This piece bolts a servo motor to its machine and holds the front bearing. Datum: mounting face z = 0, shaft toward +z, y up.

- Machine: 116 mm square, pilot 95 j6 x 3, four M8 screws on a 130 circle at 45 degrees.
- Bearing 30 x 62 x 16 at z = -11 to -27. It slides axially but must not creep round. A 61 mm wave spring fills the 2 mm in front of it.
- Shaft seal 30 x 42 x 6 at z = -1.5 to -7.5, changed from the front.
- Stator housing from z = -14: bore 106 H7, 7.5 deep; four M5 screws at (±49, ±32.2) reaching z = -5; 3 mm dowel at (20, -53.5).
- Two M5 earthing points on top, x = ±21, z = -7.5. One takes a block and clamp, 13 x 9.6 overall, kept from spinning.
- Loads: 1,024 N radial at the bearing, 32 N m.
- IP65; 5,000 a year.

The bearing load has to reach the housing joint and the mounting face by a short, stiff way. A gravity die casting in A356 gives that shape cheaply at 5,000 a year: a bearing boss, a web of about 4.5 mm and eight ribs of about 3 mm out to the spigot.

Bearing seat and spigot are turned from the same side, so they share one axis. The spigot is 105.98 mm, with a groove 2.7 wide for a 103 x 2 O-ring. The bearing slides in 62.02 mm, and a second O-ring in that seat grips its outer ring.

The plate is 14 mm thick. The M5 holes, drilled 11.7 deep plus their point, then stay blind and need no seal. The seal's pocket opens to the front, and its boss lies 1 mm behind the mounting face so that a coupling hub turns clear.

On top, a shallow pocket of 14 x 10.6 mm limits how far the earthing block can turn.

CAD program (build123d, mm):

```python
"""Flange."""

import functools
import math
from build123d import *

SQUARE = 116
FLANGE_T = 14
X_HOUSING = -FLANGE_T
TIE_AT = (49, 32.2)
DOWEL_AT = (20, -53.5)
DOWEL_D = 3
DOWEL_HOLE = 6.5
SPIGOT_D = 105.98
SPIGOT_L = 7
RING_ID = 103
RING_GROOVE = 2.7
RING_LAND = 1.5
LEAD_IN = 0.5
STOCK = 1
CAST_R = 1.5
CORNER_R, PILOT_D, PILOT_H, MOUNT_PCD, MOUNT_D = 12, 95, 3, 130, 9
FLANGE_DRAFT, WEB_Z, RIB_T, RIBS = 1, -4.5, 3, 8  # web and ribs
SEAL = (30, 42, 6)  # DIN 3760 AS
SEAL_BOSS_Z = -1  # behind the shaft's shoulder, so that a hub of any width turns clear
SEAL_FLOOR, SPRING_FLOOR, FLANGE_LIP_D = -7.5, -9, 36
FRONT_BEARING = (30, 62, 16)
FRONT_SEAT_D, SPRING_ROOM = 62.02, 2  # the front bearing slides against its wave spring
X_FRONT_BEARING = SPRING_FLOOR - SPRING_ROOM
X_COLLAR = X_FRONT_BEARING - FRONT_BEARING[2]
CREEP_RING, CREEP_GROOVE = (61.5, 1.5), 2  # an O-ring keeps the sliding outer ring from turning in its hot seat
X_CREEP_RING = X_COLLAR + FRONT_BEARING[2] / 2
EARTH_X, EARTH_Z, EARTH_SEAT, EARTH_TAP = 21, -7.5, 57, 9.4
CLAMP_L = 13
CLAMP_W = 9.6
CLAMP_POCKET, WASHER_SEAT_D = (CLAMP_L + 1, CLAMP_W + 1, 1.5), 10.5
TIE_TAP = 10.4
CORE_DRAFT = 2
METRIC = {2: (0.4, 3.8, 2, 1.5), 2.5: (0.45, 4.5, 2.5, 2), 3: (0.5, 5.5, 3, 2.5), 4: (0.7, 7, 4, 3), 5: (0.8, 8.5, 5, 4), 8: (1.25, 13, 8, 6)}
DRILL_POINT = 140


def tan(degrees):
    return math.tan(math.radians(degrees))


def polar(r, degrees):
    return (r * math.cos(math.radians(degrees)), r * math.sin(math.radians(degrees)))


def four(x, y):
    return [(x, y), (-x, y), (-x, -y), (x, -y)]


def outline(points, plane=Plane.XY):
    """A polygon; a point's third number rounds that corner."""
    with BuildSketch(plane) as sketch:
        Polygon(*[p[:2] for p in points], align=None)
        for x, y, radius in (p for p in points if len(p) == 3):
            fillet(sketch.vertices().sort_by_distance((x, y, 0))[0], radius)
    return sketch.sketch


def section(points):
    """The half section (r, z) of a round shape."""
    return outline(points, Plane.XZ)


def ring(inner, outer, z0, z1):
    return section([(inner / 2, z0), (outer / 2, z0), (outer / 2, z1), (inner / 2, z1)])


def rounded_box(w, h, radius, at=(0, 0)):
    return outline([(at[0] + x, at[1] + y, radius) for x, y in four(w / 2, h / 2)])


def drafted(sketch, z0, z1, angle):
    """The outline at z0, narrowing toward z1 by the draft."""
    near = sketch.face().outer_wire()
    far = near.offset_2d(-abs(z1 - z0) * tan(angle), kind=Kind.INTERSECTION)
    return Solid.make_loft([near.moved(Pos(0, 0, z0)), far.moved(Pos(0, 0, z1))], ruled=True)


def countersink(d):
    return Solid.make_cone(d / 2, d / 2 + LEAD_IN, LEAD_IN, Plane.XY.offset(-LEAD_IN))


def drilled(d, depth):
    """A blind hole from z = 0 down, with the drill's point."""
    return Solid.revolve(section([(0, 0), (d / 2, 0), (d / 2, -depth), (0, -depth - d / 2 / tan(DRILL_POINT / 2))]).face(), 360, Axis.Z)


def tap_drill(size, thread):
    """Diameter and depth of the hole under a thread of that length."""
    pitch = METRIC[size][0]
    return round(size - pitch, 1 if size > 3 else 2), round(thread + 1.6 * pitch, 1)


def tapped(size, thread):
    return drilled(*tap_drill(size, thread)).fuse(Solid.make_cylinder(size / 2, thread, Plane.XY.offset(-thread)))


def from_rear(points, z):
    """Places for holes that enter a face which looks to the rear."""
    return [Location((x, y, z), (180, 0, 0)) for x, y in points]


def from_top(points, y):
    """Places (x, z) for holes that enter a face which looks up."""
    return [Location((x, y, z), (-90, 0, 0)) for x, z in points]


def spigot(z, way):
    """Turned contour (r, z) of a spigot with its O-ring groove, from its root at z to its tip."""
    r, floor = SPIGOT_D / 2, RING_ID / 2
    steps = [(r, 0), (r, RING_LAND), (floor, RING_LAND), (floor, RING_LAND + RING_GROOVE), (r, RING_LAND + RING_GROOVE),
             (r, SPIGOT_L - LEAD_IN), (r - LEAD_IN, SPIGOT_L)]
    return [(a, z + way * b) for a, b in steps]


def seat(d, mouth, floor, lead_in=(LEAD_IN, LEAD_IN)):
    """Bored contour (r, z) of a seat, from its lead-in to its floor."""
    way = math.copysign(1, floor - mouth)
    return [(d / 2 + lead_in[0], mouth), (d / 2, mouth + way * lead_in[1]), (d / 2, floor)]


MOUNT_HOLES = [polar(MOUNT_PCD / 2, 45 + 90 * k) for k in range(4)]
EARTH_HOLES = [(EARTH_X, EARTH_Z), (-EARTH_X, EARTH_Z)]
CREEP_GROOVE_D = CREEP_RING[0] + 2 * CREEP_RING[1]


@functools.cache
def flange_casting():
    front, back, boss_end, spigot_end = STOCK, -FLANGE_T - STOCK, X_COLLAR - STOCK, -FLANGE_T - SPIGOT_L - STOCK
    hub = [(16.8, SEAL_FLOOR + STOCK), (19.7, SEAL_FLOOR + STOCK, CAST_R), (20, SEAL_BOSS_Z + STOCK), (25.2, SEAL_BOSS_Z + STOCK), (25.7, WEB_Z, CAST_R), (35, WEB_Z, 3),
           (43.3, 0, CAST_R), (43.6, PILOT_H + STOCK), (48.5, PILOT_H + STOCK), (48.7, front, CAST_R), (56.5, front), (56.5, back), (54.3, back, CAST_R),
           (54, spigot_end), (49.1, spigot_end), (48.3, -5, CAST_R), (44.5, -5, 3), (35.9, -9, CAST_R), (35.1, boss_end),
           (30, boss_end), (29.3, SPRING_FLOOR - STOCK, CAST_R), (17, SPRING_FLOOR - STOCK)]
    with BuildPart() as casting:
        add(drafted(rounded_box(SQUARE, SQUARE, CORNER_R), back, front, FLANGE_DRAFT))
        revolve(ring(0, 102, back, front), Axis.Z, mode=Mode.SUBTRACT)
        revolve(section(hub), Axis.Z)
        # Ribs from the bearing boss to the spigot
        with PolarLocations(0, RIBS, 180 / RIBS):
            add(drafted(rounded_box(16, RIB_T + 0.6, 1, (42.5, 0)), WEB_Z - 0.2, -17, CORE_DRAFT))
    return casting.part


@functools.cache
def make_flange():
    far = SQUARE
    front_cut = [(0, SEAL_FLOOR), *reversed(seat(SEAL[1], SEAL_BOSS_Z, SEAL_FLOOR)), (30, SEAL_BOSS_Z), (30, PILOT_H), (PILOT_D / 2 - LEAD_IN, PILOT_H),
                 (PILOT_D / 2, PILOT_H - LEAD_IN), (PILOT_D / 2, 0), (far, 0), (far, 9), (0, 9)]
    rear_cut = [(0, 0), (FLANGE_LIP_D / 2, 0), (FLANGE_LIP_D / 2, SPRING_FLOOR), *reversed(seat(FRONT_SEAT_D, X_COLLAR, SPRING_FLOOR)),
                (40, X_COLLAR), (40, X_HOUSING - SPIGOT_L), *reversed(spigot(X_HOUSING, -1)), (far, X_HOUSING), (far, -40), (0, -40)]
    with BuildPart() as flange:
        add(flange_casting())
        revolve(section(front_cut), Axis.Z, mode=Mode.SUBTRACT)
        revolve(section(rear_cut), Axis.Z, mode=Mode.SUBTRACT)
        revolve(ring(0, CREEP_GROOVE_D, X_CREEP_RING - CREEP_GROOVE / 2, X_CREEP_RING + CREEP_GROOVE / 2), Axis.Z, mode=Mode.SUBTRACT)
        with Locations(*from_rear(MOUNT_HOLES, X_HOUSING)):
            add(drilled(MOUNT_D, FLANGE_T), mode=Mode.SUBTRACT)
            add(countersink(MOUNT_D), mode=Mode.SUBTRACT)
        with Locations(*MOUNT_HOLES):
            add(countersink(MOUNT_D), mode=Mode.SUBTRACT)
        with Locations(*from_rear(four(*TIE_AT), X_HOUSING)):
            add(tapped(5, TIE_TAP), mode=Mode.SUBTRACT)
        with Locations(*from_rear([DOWEL_AT], X_HOUSING)):
            add(drilled(DOWEL_D, DOWEL_HOLE), mode=Mode.SUBTRACT)
        # Bare seats for the two earthing points; the pocket keeps the clamp from turning
        far_seat, near_seat = from_top(EARTH_HOLES, EARTH_SEAT)
        with BuildSketch(far_seat):
            RectangleRounded(*CLAMP_POCKET)
        with BuildSketch(near_seat):
            Circle(WASHER_SEAT_D / 2)
        extrude(amount=2, mode=Mode.SUBTRACT)
        with Locations(*from_top(EARTH_HOLES, EARTH_SEAT)):
            add(tapped(5, EARTH_TAP), mode=Mode.SUBTRACT)
    return flange.part


result = make_flange()
```
